This measuring tube delivers 50 ml within 0.075 ml, read in 0.1 ml steps at least 0.9 mm apart, and sets its own zero: liquid is pumped in from above and the excess sucked back by the same way.

Heights are from the top edge of the conical seat it stands on. The seat, at 45° to the axis, narrows to 11 mm; above it the socket is 13.4 mm in bore, and its sprung jaws end 18 mm up, at 13.8 mm. A clear film, 0.25 mm thick, will cover the tube there and along the scale, up to 634 mm. Below the seat, a silicone hose of 4 mm bore is pushed on, with 25 mm of room. At the top a soft tube of 4.5 mm bore joins on the axis; the glass may reach no higher than 663 mm, where that tube starts to bend. Dilute acids and alkalis at 15 to 30 °C; 5,000 a year.

Borosilicate glass is clear, inert and keeps its volume. Drawn tube of 13.5 mm with an 11 mm bore gives 1.05 mm per 0.1 ml and a 526 mm scale; a 12 mm bore would give only 0.88 mm.

The ends are worked on the glass lathe, with rounded inside corners. The foot is tooled to 12.9 mm, which fits the socket under its film, and the full barrel springs the jaws. Each end has a two-bead olive with crests about 1.3 times its hose's bore.

A 5 mm zeroing tube is fused into the head. Suction stops when its mouth draws air; the liquid clings a little longer, so the zero mark lies 2.3 mm below the mouth. A 2 mm vent above the film lets air through.

The volume tolerance is 0.15%, or 0.008 mm of bore, so each tube is calibrated with water before its marks are fired on. Full rings mark each millilitre.

The model, in CadQuery:

```python
"""Burette, from the tip of its bottom olive; the top edge of the seat is at z = 14.15."""

from math import pi
import cadquery as cq

HOSE_BORE = 4
CREST, WAIST = 1.3, 1.1  # olives, in bores of their hose
GLASS_D = 13.5
BORE = 11
ZERO_Z = 603.5
DOME_Z = 661
ZERO_TUBE_D, INLET_BORE, BEAD_D, BEAD_L, NIPPLE_L = 5, 2.8, 8, 4.5, 11.5
MENISCUS = 2.3  # the liquid hangs on the zeroing tube until its level is this far below the mouth
OLIVE_L = 10
OLIVE_BORE = 2.4
FLAME_R = 1.25
VENT_Z = 653
VENT_D = 2
TAPER_D, TAPER_L, TAPER_RISE = 12.9, 16, 5  # the foot, tooled to size in the flame; it widens to the barrel at its top
BARREL_Z, MOUTH_Z, SEAL_Z, INLET_Z = OLIVE_L + (TAPER_D - WAIST * HOSE_BORE) / 2, ZERO_Z + MENISCUS, DOME_Z - 5, DOME_Z + BEAD_L
GRIP_Z = BARREL_Z + TAPER_L
GLASS_WALL = (GLASS_D - BORE) / 2
CAPACITY, DIVISIONS, TICK_W, TICK_DEPTH = 50, 500, 0.3, 0.04  # the marks are enamel fired into unscored glass, drawn as engraved
TICK_PITCH = CAPACITY * 1000 / (pi * BORE**2 / 4) / DIVISIONS  # for the nominal bore
TICKS = {arc: [ZERO_Z - k * TICK_PITCH for k in marks] for arc, marks in  # degrees round the tube at 1, 0.5 and 0.1 ml
         ((360, range(0, DIVISIONS + 1, 10)), (120, range(5, DIVISIONS, 10)), (60, [k for k in range(DIVISIONS) if k % 5]))}
TUBE_BORE = 4.5


def olive(bore, length):
    """Two round beads for a hose of this bore, as (r, z) from root to tip."""
    waist, crest = WAIST * bore / 2, CREST * bore / 2
    return [(waist, 0, FLAME_R), (crest, 0.2 * length, FLAME_R), (waist, 0.55 * length, FLAME_R), (crest, 0.65 * length, FLAME_R), (bore / 2 - 0.1, length)]


GLASS_OUTER = [(0, 0), *[(r, OLIVE_L - z, *corner) for r, z, *corner in olive(HOSE_BORE, OLIVE_L)[::-1]], (TAPER_D / 2, BARREL_Z, FLAME_R), (TAPER_D / 2, GRIP_Z - TAPER_RISE, 10),
               (GLASS_D / 2, GRIP_Z), (GLASS_D / 2, DOME_Z - 2.5, 4), (BEAD_D / 2 - 1, DOME_Z, FLAME_R), (BEAD_D / 2 + 0.2, DOME_Z + BEAD_L / 2, FLAME_R),
               *[(r, INLET_Z + z, *corner) for r, z, *corner in olive(TUBE_BORE, NIPPLE_L)], (0, INLET_Z + NIPPLE_L)]
GLASS_ROOM = [(0, -1), (OLIVE_BORE / 2, -1), (OLIVE_BORE / 2, OLIVE_L + 0.7, 2), (TAPER_D / 2 - GLASS_WALL, BARREL_Z + 0.5, FLAME_R), (TAPER_D / 2 - GLASS_WALL, GRIP_Z - TAPER_RISE),
              (BORE / 2, GRIP_Z, 10), (BORE / 2, DOME_Z - 3.2, 2.7), (ZERO_TUBE_D / 2, DOME_Z - 1.2, 1.1), (ZERO_TUBE_D / 2, SEAL_Z),
              (INLET_BORE / 2, SEAL_Z), (INLET_BORE / 2, INLET_Z + NIPPLE_L + 1), (0, INLET_Z + NIPPLE_L + 1)]


def turned(*points):
    """A solid about Z from (r, z) corners; a third number rounds that corner."""
    outline = [p[:2] for p in points]
    section = cq.Sketch().polygon([*outline, outline[0]])
    for r, z, radius in (p for p in points if len(p) == 3):
        section = section.reset().vertices(cq.selectors.NearestToPointSelector((r, z, 0))).fillet(radius)
    return cq.Workplane("XZ").placeSketch(section.reset()).revolve(360, (0, 0, 0), (0, 1, 0))


burette = turned(*GLASS_OUTER).cut(turned(*GLASS_ROOM))

# Zeroing tube
zero_tube = (
    cq.Workplane("XY", origin=(0, 0, MOUTH_Z))
    .circle(ZERO_TUBE_D / 2)
    .circle(INLET_BORE / 2)
    .extrude(SEAL_Z - MOUTH_Z)
)
burette = burette.union(zero_tube)

# Vent, above the film
vent = cq.Workplane("YZ", origin=(BORE / 2 - 1, 0, VENT_Z)).circle(VENT_D / 2).extrude(3)
burette = burette.cut(vent)

# Scale, centred on -X, opposite the vent
for arc, heights in TICKS.items():
    tick = (
        cq.Workplane("XZ")
        .moveTo(GLASS_D / 2, 0)
        .rect(2 * TICK_DEPTH, TICK_W)
        .revolve(arc, (0, 0, 0), (0, 1, 0))
        .rotate((0, 0, 0), (0, 0, 1), 180 - arc / 2)
    )
    ticks = cq.Workplane("XY").newObject([tick.val().moved(cq.Location((0, 0, z))) for z in heights])
    burette = burette.cut(ticks, clean=False)

result = burette
```
